- Passes drive between the last two stages of a small gearbox, slowing 2:1 on its input and 4:1 on its output.
- Datum: its axis; z = 0 at the gearbox's middle plane.
- It turns at about 460 rpm on a fixed 2 mm steel pin.
- Input: acetal pinion, 15 teeth, module 0.5, 20°, shift +0.2, axis 11.25 mm away, z = 1.0 to 5.5.
- Output: acetal gear, 36 teeth, same module, shift -0.5, tip radius 9.29 mm, on that same second axis, z = 5.65 to 7.6. Tooth force 7.1 N with the wheel stalled.
- On the pin below, another gear ends in a 4 mm collar at z = 1.9.
- The housing wall is at z = 8.0.
- A 30-tooth wheel on the second axis, tip radius 7.9 mm, lies below z = 1.0.
- The motor's pinion, tip radius 3.15 mm, lies crosswise in the plane z = 0 and points at this part's axis, from 6.05 to 10.55 mm out.
- Needed: 4,000 a year, for greased indoor running.

The 7.1 N on the output side governs. A 4:1 step to 36 teeth leaves nine on this pinion. With no profile shift its root radius would be 1.6 mm, only 0.53 mm of wall round the bore. A shift of +0.5 raises the root to 1.85 mm and the wall to 0.78 mm, and matches the mate's -0.5.

Each tooth is then 0.84 mm thick at the root. The whole force at one tip, over the 1.95 mm in mesh, gives about 34 MPa. Nylon carries that, and it wears better against acetal mates than acetal would. Moulding makes wheel, pinion and hub in one piece.

The input wheel has 30 teeth and is 1.45 mm wide, from z = 3.65 to 5.1, which leaves 0.55 mm to the large output gear and 0.5 mm to the motor's pinion.

A 6.8 mm hub reaches down to z = 2.05, 0.15 mm above the collar. It lengthens the 2.15 mm bore to 5.8 mm, which steadies the gear on its pin. The top end also has 0.15 mm play.

The part in CadQuery (millimetres):

```python
"""Third gear."""

from math import acos, cos, pi, radians, sin, tan
import cadquery as cq

PIN_RUN = 2.15
MODULE = 0.5
PRESSURE = radians(20)
BACKLASH = 0.12
LARGE_TEETH = 30
LAST_TEETH = 9
SMALL_SHIFT = 0.2
LAST_SHIFT = 0.5
LAST_TIP_R = 2.97
CROWN_Z = (-5.0, -3.4, 1.3)  # back, face of the disc, end of its pinion
COLLAR_H = 0.6
THIRD_Z = (3.65, 5.1, 7.85)
FLOAT = 0.15  # end play of each gear
HUB_D = 6.8


def polar(r, angle):
    return r * cos(angle), r * sin(angle)


def turned(profile):
    """A solid of revolution about z from (r, z) corners."""
    return cq.Workplane("XZ").polyline(profile).close().revolve(360, (0, 0, 0), (0, 1, 0))


def teeth(z, module, count, shift, toward, gap=False, tip=None, thin=BACKLASH / 2):
    """An involute gear's outline at height z, with a tooth (or a gap) toward the angle given."""
    pitch = module * count / 2
    base, root, tip = pitch * cos(PRESSURE), pitch - module * (1.3 - shift), tip or pitch + module * (1 + shift)
    involute = lambda a: tan(a) - a
    half = lambda r: (pi / 2 + 2 * shift * tan(PRESSURE) - thin / module) / count + involute(PRESSURE) - involute(acos(min(1, base / r)))
    flank = (2 * base + tip) / 3

    def point(k, r, side):
        middle = radians(toward) + (k + 0.5 * gap) * 2 * pi / count
        return polar(r, middle + side * half(r))

    outline = cq.Workplane("XY", origin=(0, 0, z)).moveTo(*point(0, root, -1))
    for k in range(count):
        if k > 0:
            outline = outline.lineTo(*point(k, root, -1))
        outline = (
            outline.lineTo(*point(k, base, -1))
            .threePointArc(point(k, flank, -1), point(k, tip, -1))
            .lineTo(*point(k, tip, 1))
            .threePointArc(point(k, flank, 1), point(k, base, 1))
            .lineTo(*point(k, root, 1))
        )
    return outline.close()


def bore(d, start, end, lead=0.2):
    """A through hole with a lead-in at its start."""
    return turned([(0, start), (d / 2 + lead, start), (d / 2, start + lead), (d / 2, end), (0, end)])


back, face, end = THIRD_Z
foot = CROWN_Z[2] + COLLAR_H + FLOAT
foot_r = HUB_D / 2 - (back - foot) * tan(radians(2))

wheel = teeth(back, MODULE, LARGE_TEETH, -SMALL_SHIFT, -90, gap=True).extrude(face - back)
pinion = teeth(face, MODULE, LAST_TEETH, LAST_SHIFT, -90, tip=LAST_TIP_R, thin=0).extrude(end - face)
hub = turned([(0, foot), (foot_r, foot), (HUB_D / 2, back), (0, back)])

result = wheel.union(pinion).union(hub).cut(bore(PIN_RUN, foot, end))
```
